This cover closes a servo's gearbox and mounts the servo. Heights are from the servo's underside, X from its middle.

- Panel: face at 33, opening 41 × 21 mm, four 4.5 mm holes on 48 × 10 mm. It takes 3.48 N·m.
- Below: a 40 × 20 mm case at 27.5, and a gear plate whose edge pads, 37.66 × 18.06 mm, rise to 28.5.
- Output, X −9.2: bearing 13 × 3.5 mm, underside at 38.1, 430 N sideways; above it a 6 mm shaft with a 6 × 0.8 mm O-ring. The horn starts at 43.5.
- Gear pins end in bushes with undersides at 38.1: 5 × 2.5 mm at X 1.6, 3.6 × 2 mm at X 10.7.
- Gears: 17.2 mm across at the output up to 35.1; others up to 38.1.
- Screws: four thread-forming M2 on 35 × 15 mm, tips at 36; two countersunk M1.6 at X −3.7, Y ±8.1, heads at 39.5.

Indoors, greased inside. We need 20,000 a year.

Bearing seat, bush seats, screw bosses and mounting tabs all belong to one piece, so I mould it in PA6-GF30. Walls are 1.0 to 1.2 mm at the seam, which leaves the 17.2 mm output wheel room inside a 20 mm body.

The roof is cored to 1.0 to 1.2 mm. A spine and cross ribs join the bush seats to the walls and carry the pins' load there. The bearing is pressed into a seat 0.04 mm tight, whose floor touches only the outer ring. Above it a 7.35 mm gland squeezes the O-ring by 15%. The boss ends at 43.4, just under the horn.

The tabs are 2.5 mm thick, each with a rib on top. Under them the end walls draft the other way, so the mould's parting steps up there. Pilot holes of 1.7 mm give the M2 screws about 8 mm of thread. The M1.6 heads sit in two notches beside the raised roof.

The model, in CadQuery:

```python
"""Top cover."""

import math
import cadquery as cq

LENGTH, WIDTH, HEIGHT, CORNER_R = 40, 20, 42.5, 1
UPPER_SEAM = 27.5
LEDGE_Z = 39.5
LEDGE_R = 0.4
DRAFT = 0.5  # on the walls of the moulded covers
CROWN_L, CROWN_W, CROWN_R, CROWN_DRAFT, CROWN_EDGE_R = 37.2, 17.5, 0.6, 2, 0.3
CREASE_X, CROWN_END_Z = 4.6, 40.6
LABEL_X, LABEL_W, LABEL_DEPTH = (CREASE_X, 16.9), 14.5, 0.2
BOSS_D, BOSS_TOP, BOSS_EDGE_R = 11.4, 43.4, 0.5
NOTCH_D = 4
TAB_L, TAB_W, TAB_T, TAB_Z = 55, 18, 2.5, 33
MOUNT_PITCH, MOUNT_D = (48, 10), 4.5  # the hole pattern of a standard-size servo bay
RIB_L, RIB_H, RIB_T, RIB_ANGLE = 4.2, 2.3, 1.5, 28
OUTPUT_X = -9.2
OUTPUT_CENTRES = 10.8
SECOND_CENTRES = 9.1
CENTRE_X = OUTPUT_X + OUTPUT_CENTRES
SECOND_X = CENTRE_X + SECOND_CENTRES
ROOM_L = 37.6
ROOM_W = 18
LEAD_IN, ROOT_R = 0.3, 0.3  # chamfers; inside corners
CASE_SCREWS = (35, 15)
CASE_HOLE_D = 2.2
CASE_PILOT_D = 1.7
CASE_BOSS_R = 2.1
COVER_SCREW_X = -3.7
COVER_SCREW_Y = 8.1
COVER_HOLE_D = 1.8
COVER_HEAD_D = 2.8
CEILING_Z, ROOF_T, CORING_L, CORING_W, SPINE_T, CROSS_RIB_T = 38.1, 1.2, 34.8, 15, 1.2, 0.9
SEAT_WALL, NOTCH_PAD_R, SCREW_PAD_W, SCREW_PAD_Y = 1.2, 3, 3.4, 8.05
CORNER_CORE_D, CORNER_CORES = 1.5, [(-16.6, 4.3), (-14.3, 6.9)]  # core the roof's corners beside the upper bearing
CENTRE_BUSH = (5, 2.5)
COVER_BUSH = (3.6, 2)
SEAT_PRESS = 0.04
UPPER_BEARING = (6, 13, 3.5)
RING_LAND, RING_RELIEF = 0.8, 0.15  # a seat's floor bears on the outer ring only
GLAND_D = 7.35
GLAND_TOP = 42.85
SHAFT_HOLE_D = 6.2
UPPER_SEAT_TOP = CEILING_Z + UPPER_BEARING[2]
COVER_SCREWS = [(COVER_SCREW_X, side * COVER_SCREW_Y) for side in (-1, 1)]
CORNERS = [(sx * CASE_SCREWS[0] / 2, sy * CASE_SCREWS[1] / 2) for sx in (-1, 1) for sy in (-1, 1)]
BUSH_SEATS = [(CENTRE_X, CENTRE_BUSH), (SECOND_X, COVER_BUSH)]
DRAFT_SLOPE = math.tan(math.radians(DRAFT))


def level(z):
    return cq.Workplane("XY", origin=(0, 0, z))


def crown_z(x):
    """Height of the sloping part of the top cover."""
    return HEIGHT - (x - CREASE_X) * (HEIGHT - CROWN_END_Z) / (CROWN_L / 2 - CREASE_X)


def rounded_rect(length, width, radius):
    return cq.Sketch().rect(length, width).vertices().fillet(radius).reset()


def corner_blocks(radius):
    """Four blocks that reach from outside the corners to this far round the case screws."""
    side = 10
    pitch_x, pitch_y = (pitch + side - 2 * radius for pitch in CASE_SCREWS)
    return (
        cq.Sketch()
        .rarray(pitch_x, pitch_y, 2, 2)
        .rect(side, side)
        .reset()
        .vertices()
        .fillet(radius)
        .reset()
    )


def wall_bosses(radius):
    """Two round-ended blocks that reach from outside the long walls to this far round the cover screws."""
    return (
        cq.Sketch()
        .push([(x, y * 1.5) for x, y in COVER_SCREWS])
        .slot(COVER_SCREW_Y, 2 * radius, angle=90)
        .reset()
    )


def profile(*points):
    """A closed outline in the lengthwise section, from (x, z) points."""
    return cq.Workplane("XZ").polyline(points).close()


def turned(*corners):
    """A round piece about the Z axis, from the (diameter, z) corners of half its section."""
    return profile(*[(d / 2, z) for d, z in corners]).revolve(360, (0, 0, 0), (0, 1, 0))


def pocket(d, depth):
    """A round seat going up from a chamfered mouth at z = 0, to be taken out of a piece."""
    return turned((0, 0), (d + 2 * LEAD_IN, 0), (d, LEAD_IN), (d, depth), (0, depth))


def bearing_seat(size):
    """The same for a ball bearing, which is pressed in by its outer ring until that meets the floor."""
    _, outside, width = size
    relief = cq.Workplane("XY").circle(outside / 2 - RING_LAND).extrude(width + RING_RELIEF)
    return pocket(outside - SEAT_PRESS, width).union(relief)


coring = (
    cq.Sketch()
    .push([((COVER_SCREW_X + CORING_L / 2) / 2, 0)])
    .rect(CORING_L / 2 - COVER_SCREW_X, CORING_W)
    .reset()
    .face(corner_blocks(CASE_BOSS_R + 0.2), mode="s")
    .face(wall_bosses(NOTCH_PAD_R), mode="s")
    .push([(OUTPUT_X, 0)])
    .circle(UPPER_BEARING[1] / 2 + SEAT_WALL, mode="s")
    .reset()
    .push([((OUTPUT_X + SECOND_X) / 2, 0)])
    .rect(SECOND_X - OUTPUT_X, SPINE_T, mode="s")
    .reset()
)
for x, (bush_d, _) in BUSH_SEATS:
    coring = (
        coring.push([(x, 0)])
        .circle(bush_d / 2 + SEAT_WALL, mode="s")
        .rect(CROSS_RIB_T, WIDTH, mode="s")
        .reset()
    )

coring_h = HEIGHT - ROOF_T - CEILING_Z
hollow = (
    level(CEILING_Z)
    .placeSketch(coring)
    .extrude(coring_h)
    .edges("|Z")
    .filter(lambda e: abs(e.Center().y) > 0.01)  # the corners, not the seam of a round wall
    .fillet(ROOT_R)
)
corner_cores = (
    level(CEILING_Z)
    .pushPoints([(x, side * y) for x, y in CORNER_CORES for side in (-1, 1)])
    .circle(CORNER_CORE_D / 2)
    .extrude(coring_h)
)
hollow = hollow.union(corner_cores).cut(
    profile(
        (CREASE_X, HEIGHT - ROOF_T),
        (LENGTH / 2, crown_z(LENGTH / 2) - ROOF_T),
        (LENGTH / 2, HEIGHT),
        (CREASE_X, HEIGHT),
    ).extrude(WIDTH, both=True)
)

crown = (
    level(LEDGE_Z)
    .placeSketch(rounded_rect(CROWN_L, CROWN_W, CROWN_R))
    .extrude(HEIGHT - LEDGE_Z, taper=CROWN_DRAFT)
    .cut(
        profile((CREASE_X, HEIGHT), (LENGTH / 2, crown_z(LENGTH / 2)), (LENGTH / 2, HEIGHT))
        .extrude(WIDTH, both=True)
    )
    .cut(level(LEDGE_Z).placeSketch(wall_bosses(NOTCH_D / 2)).extrude(HEIGHT - LEDGE_Z))
)
crown = (
    crown.faces()
    .filter(lambda f: f.normalAt().z > 0.9)
    .edges()
    .filter(lambda e: abs(e.Center().x - CREASE_X) > 0.01)
    .fillet(CROWN_EDGE_R)
)

cover = (
    level(UPPER_SEAM)
    .placeSketch(rounded_rect(LENGTH, WIDTH, CORNER_R))
    .extrude(LEDGE_Z - UPPER_SEAM, taper=DRAFT)
    .faces(">Z")
    .edges()
    .fillet(LEDGE_R)
    .union(crown)
    .union(level(HEIGHT).center(OUTPUT_X, 0).circle(BOSS_D / 2).extrude(BOSS_TOP - HEIGHT))
    .faces(">Z")
    .edges()
    .fillet(BOSS_EDGE_R)
)

# The shallow panel for the label
cover = cover.cut(
    profile(
        *[(x, crown_z(x) - LABEL_DEPTH) for x in LABEL_X],
        (LABEL_X[1], HEIGHT),
        (LABEL_X[0], HEIGHT),
    ).extrude(LABEL_W / 2, both=True)
)

# Tabs and their ribs; under a tab the end wall is drafted the other way
tabs = (
    level(TAB_Z)
    .placeSketch(
        rounded_rect(TAB_L, TAB_W, CORNER_R)
        .rarray(*MOUNT_PITCH, 2, 2)
        .circle(MOUNT_D / 2, mode="s")
        .reset()
    )
    .extrude(TAB_T)
)
rib_foot = LENGTH / 2 + RIB_L
rib_top = rib_foot - RIB_H / math.tan(math.radians(RIB_ANGLE))
ribs = profile(
    (-rib_foot, TAB_Z + TAB_T),
    (rib_foot, TAB_Z + TAB_T),
    (rib_top, TAB_Z + TAB_T + RIB_H),
    (-rib_top, TAB_Z + TAB_T + RIB_H),
).extrude(RIB_T / 2, both=True)
wall_top = LENGTH / 2 + (TAB_Z - UPPER_SEAM) * DRAFT_SLOPE
end_walls = profile(
    (-LENGTH / 2, UPPER_SEAM),
    (LENGTH / 2, UPPER_SEAM),
    (wall_top, TAB_Z),
    (-wall_top, TAB_Z),
).extrude(TAB_W / 2, both=True)
cover = cover.union(tabs).union(ribs).union(end_walls)

# Gear room, and the cored roof, whose cross ribs take the pins' load to the walls
room = (
    level(UPPER_SEAM)
    .placeSketch(cq.Sketch().rect(ROOM_L, ROOM_W).face(corner_blocks(CASE_BOSS_R), mode="s"))
    .extrude(CEILING_Z - UPPER_SEAM, taper=DRAFT)
)
cover = cover.cut(room).cut(hollow)

# A pad stiffens each wall under a cover screw
pad_back = (ROOM_W + 1) / 2
pads = (
    cq.Workplane(cq.Plane(origin=(0, 0, CEILING_Z), xDir=(1, 0, 0), normal=(0, 0, -1)))
    .pushPoints([(COVER_SCREW_X, side * (SCREW_PAD_Y + pad_back) / 2) for side in (-1, 1)])
    .rect(SCREW_PAD_W, pad_back - SCREW_PAD_Y)
    .extrude(CEILING_Z - UPPER_SEAM, taper=DRAFT)
)
cover = cover.union(pads)

# Seats of the upper bearing and the two bushes; the O-ring's gland is shut from below by the bearing's inner ring
cover = cover.cut(bearing_seat(UPPER_BEARING).translate((OUTPUT_X, 0, CEILING_Z)))
mouth_z = UPPER_SEAT_TOP + RING_RELIEF
bore = turned(
    (0, mouth_z),
    (GLAND_D + 2 * LEAD_IN, mouth_z),
    (GLAND_D, mouth_z + 0.2),
    (GLAND_D, GLAND_TOP),
    (SHAFT_HOLE_D, GLAND_TOP),
    (SHAFT_HOLE_D, BOSS_TOP),
    (0, BOSS_TOP),
)
cover = cover.cut(bore.translate((OUTPUT_X, 0, 0)))
for x, (bush_d, bush_l) in BUSH_SEATS:
    cover = cover.cut(pocket(bush_d - SEAT_PRESS, bush_l).translate((x, 0, CEILING_Z)))

# Pilot holes of the case screws
pilot = turned(
    (0, UPPER_SEAM),
    (CASE_PILOT_D, UPPER_SEAM),
    (CASE_PILOT_D - 2 * (CEILING_Z - UPPER_SEAM) * DRAFT_SLOPE, CEILING_Z),
    (0, CEILING_Z),
)
pilot_mouth = turned(
    (0, UPPER_SEAM),
    (CASE_HOLE_D, UPPER_SEAM),
    (CASE_PILOT_D - 0.2, UPPER_SEAM + 0.4),
    (0, UPPER_SEAM + 0.4),
)
for x, y in CORNERS:
    cover = cover.cut(pilot.translate((x, y, 0))).cut(pilot_mouth.translate((x, y, 0)))

# The cover screws sit flush in the notches and run down a groove in each pad
screw_hole = turned(
    (0, UPPER_SEAM),
    (COVER_HOLE_D + 2 * (LEDGE_Z - UPPER_SEAM) * DRAFT_SLOPE, UPPER_SEAM),
    (COVER_HOLE_D, LEDGE_Z),
    (0, LEDGE_Z),
)
screw_head = turned((0, LEDGE_Z - COVER_HEAD_D / 2), (COVER_HEAD_D, LEDGE_Z), (0, LEDGE_Z))
for x, y in COVER_SCREWS:
    cover = cover.cut(screw_hole.translate((x, y, 0))).cut(screw_head.translate((x, y, 0)))

result = cover
```
